A pump's syringe is held down by a flat arm on a sprung post, and users need something to grip, often in wet gloves, when they lift the arm by up to 30 mm against 5 to 14 N and swing it aside. The grip sits on the arm's top face, from which the post's M4 stud rises 6 mm on the same axis, and it must also hold the arm tight on the post. It meets drips and laboratory cleaners, and 1,500 are wanted each year.

Lifting needs an edge to pull on, so the knob is a mushroom: a head 20 mm across and 7.5 mm thick on a neck of 13 mm. The neck is 3.5 mm high and the head overhangs it by 3.5 mm all round, which lets fingertips in under the rim. At 14 N no more grip is needed.

The neck's end face presses on the arm and clamps it. The M4 thread is 7 mm deep, 1 mm more than the stud, so the knob tightens on the arm before the stud reaches the end of the thread. Swinging the arm by the knob also twists it, one way towards loosening, so the thread gets low-strength thread locker. The hole is blind and leaves a closed top that collects no liquid.

It is round throughout and so is turned in one setting from 6061. The head's edges have 0.7 mm chamfers for the fingers, and anodising protects it from alcohol and neutral cleaners. Strong alkalis and acids attack the anodising and must be kept off it.

The model, in CadQuery:

```python
"""Clamp knob, drawn upside down: the neck's end, which sits on the arm, is at z = 0 and the head lies below it."""

import math
import cadquery as cq


def tan(degrees):
    return math.tan(math.radians(degrees))


PITCH = {2: 0.4, 2.5: 0.45, 3: 0.5, 4: 0.7, 5: 0.8, 6: 1}  # ISO metric coarse threads
LEAD_IN = 0.3
DRILL_ANGLE = 140
KNOB_D, KNOB_L, KNOB_NECK_D, KNOB_NECK_L, KNOB_TAP = 20, 7.5, 13, 3.5, 7


def turned(*profile):
    """A round piece, from the (radius, z) corners of its half section."""
    return cq.Workplane("XZ").polyline(profile).close().revolve(360, (0, 0), (0, 1))


def drill_point(d, angle=DRILL_ANGLE):
    return d / 2 / tan(angle / 2)


def tapped_hole(d, depth):
    """A blind thread with its lead-in, drilled two pitches deeper, from z = 0 down."""
    r = d / 2
    core, floor = d - PITCH[d], depth + 2 * PITCH[d]
    return turned(
        (0, 0),
        (r + LEAD_IN, 0),
        (r, -LEAD_IN),
        (r, -depth),
        (core / 2, -depth),
        (core / 2, -floor),
        (0, -floor - drill_point(core)),
    )


def knob_profile(neck_d, neck_l, d, length, edge):
    """A head behind a neck, from the neck's end at z = 0 down."""
    neck, r, end = neck_d / 2, d / 2, -neck_l - length
    return [
        (neck - LEAD_IN, 0),
        (neck, -LEAD_IN),
        (neck, -neck_l),
        (r - edge, -neck_l),
        (r, -neck_l - edge),
        (r, end + edge),
        (r - edge, end),
    ]


KNOB_PROFILE = knob_profile(KNOB_NECK_D, KNOB_NECK_L, KNOB_D, KNOB_L, 0.7)

knob = turned((0, 0), *KNOB_PROFILE, (0, KNOB_PROFILE[-1][1])).cut(tapped_hole(4, KNOB_TAP))

result = knob
```
